Switches, cable clips and a terminal box are fastened to a vacuum pump's body by small threaded posts.

- Most posts are welded to the outer face of a steel water channel: 22 high with 2 mm rounded corners, wall 1.5. One is welded under a steel boiler plate.
- Everything fixes by M5 threads that enter up to 7 mm.
- The box weighs under 5 kg and hangs on two posts. Its back should stand 15 to 20 mm off the channel.
- Three posts carry thermal switches, which must feel the temperature of the wall behind.
- Nothing may open a path from the thread into the water.
- Pumps built: 60 a year, with 8 posts on each, so 480.

A solid round post of S235 welds to the channel and carries heat to the switches. The channel's face is flat over 18 mm, so a 14 diameter leaves 2 mm each side for the weld.

The thread is blind. It is M5 for 10 mm, more than the 7 needed, and the drill goes on to 13 for the tap's lead. Five millimetres of solid steel remain at the welded end, so the hole cannot reach the water. Together that makes 18 long, which also sets the box at the right distance.

At this size it is a plain bar job: turned, drilled, tapped and cut off in one setting. Tapping comes before welding, because a tap is hard to hold square on the finished body. One length serves every place.

The part in build123d (millimetres):

```python
"""Standoff."""

from build123d import *

STANDOFF_D = 14
STANDOFF_L = 18
STANDOFF_TAP = 10
STANDOFF_DRILL = 13
LOW = (Align.CENTER, Align.CENTER, Align.MIN)
CUT = Mode.SUBTRACT


def rod(d, z0, z1, mode=Mode.ADD):
    with Locations((0, 0, z0)):
        Cylinder(d / 2, z1 - z0, align=LOW, mode=mode)


length = STANDOFF_L

with BuildPart() as p:
    rod(STANDOFF_D, 0, length)
    rod(4.2, length - STANDOFF_DRILL, length, CUT)
    rod(5, length - STANDOFF_TAP, length, CUT)

result = p.part
```
